- A toy drone's battery lies loose beneath its circuit board. This part must keep it on the floor in any attitude, and stop a nose insert from rattling.
- Datum: the board's underside, with Y forwards from the craft's centre.
- The battery's top is 4.9 mm below the board. The battery is 16 mm wide, reaches forwards to Y 8.2 and has edges rounded by 1.5 mm. It weighs about 4 g and may swell with age.
- The insert's flat back face is at Y 8.1, 6 mm wide, from 0.1 to 4.75 mm below the board. It needs only a light forward push, and can slide 0.2 mm forwards before it meets the body's wall.
- The part must stay on the board while the body is closed from below.
- It may touch live solder joints, so it must not conduct.
- Dry indoor use; 200,000 a year.

One soft block can do both jobs if it is slightly too big for its space. I make it 6 mm thick for the 4.9 mm gap, so closing the body squeezes it by 1.1 mm, or 18 %. That holds a 4 g battery and still yields when it swells.

The block is 8 mm wide, which covers the insert's 6 mm face, and 6 mm long. Stuck with its centre at Y 6, it reaches to Y 9, 0.9 mm past the insert's back and still on the board, which ends at Y 9.2. The insert gives way by 0.2 mm until it meets the body's wall, which leaves a squeeze of 0.7 mm. Die-cut foam and its placing can stray by some 0.5 mm together, so at least 0.2 mm remains. A pad that ends at Y 8.4 would keep a squeeze of only 0.1 mm, and could miss the insert and let it rattle. Whether the insert slides up past the full 0.9 mm of foam as the body closes is to be tried on samples.

EVA foam doesn't conduct, and as self-adhesive strip it stays on the board during closing. The outline is a plain rectangle with 0.8 mm corners, so a simple steel-rule die cuts it from strip with no mould. The squeeze that remains after long storage is to be tested.

CAD program (CadQuery, mm):

```python
"""Foam pad, with its origin in the middle of the face on the battery; the face at Z 6 sticks to the board's underside."""

import cadquery as cq

FOAM_W = 8
FOAM_L = 6  # reaches 0.9 past the insert's back: 0.2 for its slide, 0.5 for stray foam and placing, and 0.2 of sure squeeze
FOAM_T = 6
FOAM_R = 0.8

pad = (
    cq.Workplane("XY")
    .rect(FOAM_W, FOAM_L)
    .extrude(FOAM_T)
    .edges("|Z")
    .fillet(FOAM_R)
)

result = pad
```
